A charged spring in our breaker is held by a prop, and this shaft holds the prop. A small turn must let it go.

Datum: shaft axis, midway between two side plates. x runs to the right; angles run from rearward (0°) to up (90°).

- The plates' inner faces are at x = ±34. They are 4 mm thick, with reamed 10 mm holes.
- The prop's tip, 6 mm thick, is at x = 0. Its pivot lies 45 mm straight below, and the tip ends 44.7 mm from that pivot. It presses rearward on the shaft with about 160 N, and must be free to swing past once the shaft has turned 17° clockwise (towards smaller angles). The shaft can turn 24°.
- A lever, 6 mm thick, turns loosely on the shaft from x = 27.8.
- A dog, 4 mm thick, turns with the shaft from x = 38.2. Its 10 mm bore has a flat 4.08 mm from the axis, on top.
- A 4 mm interlock pin crosses the shaft at x = −30.3, pointing to 53°.

Life is 12,000 operations, with 3,000 shafts a year.

I make it a half-shaft latch: a round bar cut to half its section where the prop's tip lands. The tip rests on the remaining half, and slips through the cut once that faces it. At rest the cut looks to −73°, which is 17° short of the prop's pivot at −90°, and the tip overlaps the shaft's edge by 0.9 mm. The edge lets it go after about 10°; at the 17° asked for, the flat clears it by 0.3 mm. It is 8 mm wide, 1 mm clear at each side of the tip.

The bar is 9.94 mm in diameter, to run in the plates' 10 mm holes. The latch edge carries 160 N on a line and must stay sharp, so the steel is 16MnCr5, case hardened.

Outside the right plate a flat 4.05 mm from the axis keys the dog. The interlock pin has a 4 mm cross hole. A clip outside the left plate and one outside the dog hold the shaft endways, so it has no shoulders and slides in from one side. It is 85.5 mm long.

The part in FreeCAD (millimetres):

```python
"""Closing shaft, drawn along z, which is the brief's x; here x points rearward and y up."""

import math
import FreeCAD as App
import Part
from FreeCAD import Vector


def polar(radius, angle):
    return Vector(radius * math.cos(math.radians(angle)), radius * math.sin(math.radians(angle)), 0)


def heading(p):
    return math.degrees(math.atan2(p.y, p.x))


def asin(ratio):
    return math.degrees(math.asin(ratio))


def row(count, pitch, middle=0):
    return [middle + (i - (count - 1) / 2) * pitch for i in range(count)]


RUN = 0.06
CLIPS = {4: (3.2, 7, 0.6), 8: (6, 12, 0.7), 10: (8, 16, 1), 16: (12, 23, 1.3)}  # DIN 6799 by shaft: groove, outside, thickness
POLE_PITCH = 95
POLE_X = row(4, POLE_PITCH)
MECH_X = POLE_X[2]
PLATE_IN = 34
PLATE_T = 4
PLATE_OUT = PLATE_IN + PLATE_T
PIVOT_CLIP = PLATE_OUT + 0.15
HATCHET = Vector(23, 173, 0)
LATCH_T = 6
CLOSE_SHAFT = Vector(-25, 187, 0)
PROP = Vector(-25, 142, 0)
PIVOT_D = 10
PIVOT_FLAT = 4
LATCH_TURN = 17
LATCH_CUT, SHAFT_END, LEVER_FLAT = LATCH_T + 2, 2.5, PIVOT_FLAT + 0.05
DOG_CLIP = PIVOT_CLIP + PLATE_T + 0.2
CLOSING_CUT, CLOSING_FLAT = heading(PROP - CLOSE_SHAFT) + LATCH_TURN, (PLATE_OUT + 0.2, DOG_CLIP + SHAFT_END)
INTERLOCK_X = MECH_X - PLATE_IN + 3.7
CROSS_PIN = 4
CROSS_PIN_ARM = 17.5
CROSS_PIN_WAY = heading(HATCHET - CLOSE_SHAFT) + 90 - asin(CROSS_PIN_ARM / (HATCHET - CLOSE_SHAFT).Length)


def spindle(d, start, end, edge=0.4):
    """A round bar along z, with both ends chamfered."""
    bar = Part.makeCylinder(d / 2, end - start, Vector(0, 0, start))
    return bar.makeChamfer(edge, [e for e in bar.Edges if isinstance(e.Curve, Part.Circle)])


def grooves(d, *seats):
    """DIN 6799 grooves; each seat is (z of the clip's bearing face, the side on which the clip lies)."""
    root, _, thickness = CLIPS[d]
    width = thickness + 0.05
    rings = []
    for z, s in seats:
        base = Vector(0, 0, min(z, z + s * width))
        rings.append(Part.makeCylinder((d + 1) / 2, width, base).cut(Part.makeCylinder(root / 2, width, base)))
    return rings


def half_shaft(clips, towards, *flats):
    """A pivot shaft cut to half its section at the latch, on the side that looks this way, with a flat for each piece keyed to it."""
    solid = spindle(PIVOT_D - RUN, clips[0] - SHAFT_END, clips[-1] + SHAFT_END)
    for ring in grooves(PIVOT_D, *((z, math.copysign(1, z)) for z in clips)):
        solid = solid.cut(ring)
    latch = Part.makeBox(6, 12, LATCH_CUT, Vector(0, -6, -LATCH_CUT / 2))
    solid = solid.cut(latch.rotated(Vector(0, 0, 0), Vector(0, 0, 1), towards))
    for start, end in flats:
        solid = solid.cut(Part.makeBox(12, 6 - LEVER_FLAT, end - start, Vector(-6, LEVER_FLAT, start)))
    return solid


shaft = half_shaft((-PIVOT_CLIP, DOG_CLIP), CLOSING_CUT, CLOSING_FLAT)
way = polar(1, CROSS_PIN_WAY)
shaft = shaft.cut(Part.makeCylinder(CROSS_PIN / 2, 2 * PIVOT_D, Vector(0, 0, INTERLOCK_X - MECH_X) - way * PIVOT_D, way))

result = shaft
Part.show(result)
```
